- Lever that carries a robot's rear caster and a sonar, and swings from -1° to 3.5°.
- Datum: pivot axis, x aft, z up.
- Pivot: 10 mm pin in two flanged bushes, 14 mm outside, 12 long, flanges 1.3 thick. Supports' inner faces are 83 apart.
- Link pin, 10 mm, across x = -45, z = 0.
- Caster plate: top at z = -10, M6 holes 46 square about x = 140.
- Two springs at x = 60, y = ±24, 65 long as fitted, between 3 mm seats under a plate at z = 81. M5 screws hold the seats.
- Sonar: top at z = -10, x = 182, M3 at y = ±8.
- 16 mm round stops: below at x = 90, above at x = 100.
- Springs push up to 290 N each. Tipped back, the caster takes 670 N at x = 162. Tipped forward, the robot's other caster pushes the link pin down with 2,400 N.
- Indoors; 20 a year.

The springs leave a top face at 81 - 3 - 65 - 3 = 10 mm, and the caster's face is at -10 mm. A plain 80 by 20 mm aluminium bar fills that space, so the arm needs only sawing, drilling, reaming and tapping. It is 243 mm long.

With both bush flanges the 80 mm width becomes 82.6 mm, which leaves 0.4 mm of end play between the supports.

The 14 mm bush bore leaves 3 mm above and below. There, the link pin's 2,400 × 45 = 108,000 N mm on a section modulus of 3,500 mm³ gives 31 MPa. Tipped back, the arm bends over the upper stop: 670 × 62 = 41,500 N mm on 5,330 mm³, or 8 MPa.

The caster's M6 threads go right through. The spring seats have blind M5 threads, 12 mm deep. Two 3.4 mm holes let the sonar's screws come from above.

The model, in CadQuery:

```python
"""Swing arm. Carries the rear caster and the rear sonar. Its origin is on the floor, under the robot's middle."""

import math
import cadquery as cq

CASTER_X = 185
CASTER_H = 100
CASTER_PITCH = 46
SONAR_X = 42
PIVOT_X = 45
ARM_W = 80
ARM_H = 20
ARM_END = (12, 46)
PIN_D = 10
BUSH_D = 14
SPRING_X = 105
SPRING_Y = 24
PIVOT_Z = CASTER_H + ARM_H / 2
CLEAR = {3: 3.4, 4: 4.5, 5: 5.5, 6: 6.6, 8: 9}
TAP_DRILL = {3: 2.5, 4: 3.3, 5: 4.2, 6: 5, 8: 6.8}
PITCH = {3: 0.5, 4: 0.7, 5: 0.8, 6: 1, 8: 1.25}


def tan(angle):
    return math.tan(math.radians(angle))


def pair(x, y):
    return [(x, -y), (x, y)]


SONAR_SCREWS = pair(CASTER_X + SONAR_X, 8)
SPRINGS = pair(SPRING_X, SPRING_Y)


def turned(*points):
    """A round piece from half its section, as (diameter, z)."""
    return cq.Workplane("XZ").polyline([(d / 2, z) for d, z in points]).close().revolve(360, (0, 0), (0, 1))


def tapped(d, depth):
    """Blind thread; the drill goes three pitches deeper."""
    core, bottom = TAP_DRILL[d], depth + 3 * PITCH[d]
    return turned((0, 1), (d, 1), (d, -depth), (core, -depth), (core, -bottom), (0, -bottom - core / 2 / tan(59))).val()


thread = tapped(5, 12)

result = (
    cq.Workplane("XY", origin=(-ARM_END[0], 0, CASTER_H))
    .box(CASTER_X + sum(ARM_END), ARM_W, ARM_H, centered=(False, True, False))
    .faces("<Y").workplane(origin=(PIVOT_X, 0, PIVOT_Z)).hole(BUSH_D)
    .faces("<Y").workplane(origin=(0, 0, PIVOT_Z)).hole(PIN_D)
    .faces(">Z").workplane(origin=(CASTER_X, 0, 0))
    .rect(CASTER_PITCH, CASTER_PITCH, forConstruction=True).vertices().hole(6)
    .faces(">Z").workplane(origin=(0, 0, 0)).pushPoints(SONAR_SCREWS).hole(CLEAR[3])
    .faces(">Z").workplane(origin=(0, 0, 0)).pushPoints(SPRINGS).cutEach(lambda at: thread.moved(at))
)
```
